This plate joins a welding head's lift to its cross guides; positions are (across, up) in mm from the bridge's mid-height, 12 plates a year. Behind it sit four size 25 guide blocks at (±130, ±130), M6 on 35 × 35; in front, four size 20 blocks at (±34, ±135), M5 on 32 × 36, and a gearbox with a 32 mm spigot at (−125, −45), M6 on 56 × 56. Two lift shelves, 20 thick, span 68 to 200 across with undersides at −230 and 385; each has M8 screws at 88 and 180 on its mid-height, and M8 at 85 and 153 with 6 mm dowels at 110 and 182, on lines −186 and 361. M8 patterns of 40 × 72 lie at (0, 330) and (165, 226), M5 at (77, 300) and (167, 300), M12 switches at (−185, −72), (−65, −72), (0, −218) and (0, 222). The lift pushes 3 kN, 76 in front; motor cables cross above 240 on the negative side.

Guides on both faces must run true to each other, so the plate is ground on both sides and nothing is welded to it. It is S235, 15 mm thick, cut by laser, then drilled and reamed.

It is 400 mm wide up to 210 mm above the datum. Above that, only a tongue 245 to 270 mm wide goes on to the upper shelf, which leaves the other side free for the motor cables.

The lift's 3 kN acts 83.5 mm from the plate's mid-thickness and bends this tongue with 250 Nm. If only the 132 mm behind the upper shelf carry it, less the four holes for the shelf's leg, that is about 64 MPa, well under the 235 MPa at which S235 yields.

The smaller blocks sit between the larger ones, so all their screws pass through without meeting. A 32 mm bore centres the gearbox. Shelves get clearance holes where screws enter their edges, M8 threads for their upright legs and two reamed dowel holes each, finished with the shelf in place.

CAD program (CadQuery, mm):

```python
"""Carriage plate. About the bridge's middle height. It is ground flat, and nothing is welded to it."""

import cadquery as cq

OUTPUT_BOLTS = 56
LEG_TOP = 1146
HEAD = (100, 120, 6)
SEAT = (390, 200, 12)
BRIDGE = (300, 400, 8)
BRIDGE_LOW = LEG_TOP + HEAD[1] + 2 * SEAT[2]
BRIDGE_Z = BRIDGE_LOW + BRIDGE[1] / 2
BRIDGE_TOP = BRIDGE_LOW + BRIDGE[1]
TOW_Z = 1820
GUIDE_25_BOLTS, GUIDE_20_BOLTS = (35, 35), (36, 32)
CROSS_RAILS_Z = (1360, 1620)
PLATE_T = 15
PLATE_HALF = 200
BLOCK_Y = 130
PINION_AT = (-125, 1445)
SMALL_BUFFER = 40
JUNCTION_AT = (122, 1790)
ARM_BOLTS = (40, 72)
CROSS_PILOT = 32
LIFT = 500
LIFT_RAIL_Y = 34
LIFT_BLOCKS_Z = (1355, 1625)
SHELF_T = 20
FOOT_SHELF_Z = 1260
SHELF_BOLTS_Y = (88, 180)
HEEL_DROP = 24
HEEL_BOLTS_Y = (85, 153)
HEEL_DOWELS_Y = (110, 182)
LUG_T = 15
LUG_Z = FOOT_SHELF_Z + SHELF_T + SMALL_BUFFER + LIFT
TOP_SHELF_Z = LUG_Z + LUG_T + SMALL_BUFFER
CROSS_SWITCHES = [(PINION_AT[0] + dy, 1418) for dy in (-60, 60)]
LIFT_SWITCHES = [(0, 1272), (0, 1712)]  # the lift's sliding column uncovers one of them about 10 before each end stop
ARCH_Z = 1990
ANCHOR_T, ANCHOR_Z = 8, ARCH_Z - LIFT / 2 - 20  # the arch of the lift's cable chain sinks by half the stroke
ANCHOR_Y = 165
CLEAR = {3: 3.4, 4: 4.5, 5: 5.5, 6: 6.6, 8: 9, 10: 11, 12: 13.5, 16: 17.5}


def grid(pitch, at=(0, 0)):
    """The four corners of a bolt pattern."""
    dx, dy = pitch if isinstance(pitch, tuple) else (pitch, pitch)
    return [(at[0] + i * dx / 2, at[1] + j * dy / 2) for i in (-1, 1) for j in (-1, 1)]


CROSS_BLOCKS = [(y, z) for y in (-BLOCK_Y, BLOCK_Y) for z in CROSS_RAILS_Z]
LIFT_BLOCKS = [(y, z) for y in (-LIFT_RAIL_Y, LIFT_RAIL_Y) for z in LIFT_BLOCKS_Z]
CROSS_BLOCK_SCREWS = [point for at in CROSS_BLOCKS for point in grid(GUIDE_25_BOLTS, at)]
LIFT_BLOCK_SCREWS = [point for at in LIFT_BLOCKS for point in grid(GUIDE_20_BOLTS[::-1], at)]
JUNCTION_SCREWS = [(JUNCTION_AT[0] + dy, JUNCTION_AT[1]) for dy in (-45, 45)]
TOW_SCREWS, ANCHOR_SCREWS = grid(ARM_BOLTS, (0, TOW_Z)), grid(ARM_BOLTS, (ANCHOR_Y, ANCHOR_Z - ANCHOR_T / 2))
HEEL_Z = {FOOT_SHELF_Z: FOOT_SHELF_Z + SHELF_T + HEEL_DROP, TOP_SHELF_Z: TOP_SHELF_Z - HEEL_DROP}


def level(points):
    return [(y, z - BRIDGE_Z) for y, z in points]


low, shoulder, top = FOOT_SHELF_Z - 4, BRIDGE_TOP + 10, TOP_SHELF_Z + SHELF_T + 4
plate = (
    cq.Workplane("XY")
    .polyline(level([(-PLATE_HALF, low), (PLATE_HALF, low), (PLATE_HALF, top), (-45, top), (-70, shoulder), (-PLATE_HALF, shoulder)]))
    .close()
    .extrude(PLATE_T)
    .edges("|Z")
    .fillet(8)
)
plate = (
    plate.faces(">Z")
    .workplane(origin=(0, 0, 0))
    .pushPoints(level(CROSS_BLOCK_SCREWS + grid(OUTPUT_BOLTS, PINION_AT)))
    .hole(CLEAR[6])
    .pushPoints(level(LIFT_BLOCK_SCREWS + JUNCTION_SCREWS))
    .hole(CLEAR[5])
    .pushPoints(level([(y, z + SHELF_T / 2) for y in SHELF_BOLTS_Y for z in (FOOT_SHELF_Z, TOP_SHELF_Z)]))
    .hole(CLEAR[8])
    .pushPoints(level([(y, z) for y in HEEL_BOLTS_Y for z in HEEL_Z.values()] + TOW_SCREWS + ANCHOR_SCREWS))
    .hole(8)
    .pushPoints(level([(y, z) for y in HEEL_DOWELS_Y for z in HEEL_Z.values()]))
    .hole(6)
    .pushPoints(level([PINION_AT]))
    .hole(CROSS_PILOT)
    .pushPoints(level(CROSS_SWITCHES + LIFT_SWITCHES))
    .hole(12)  # M12 x 1 proximity switches
)

result = plate
```
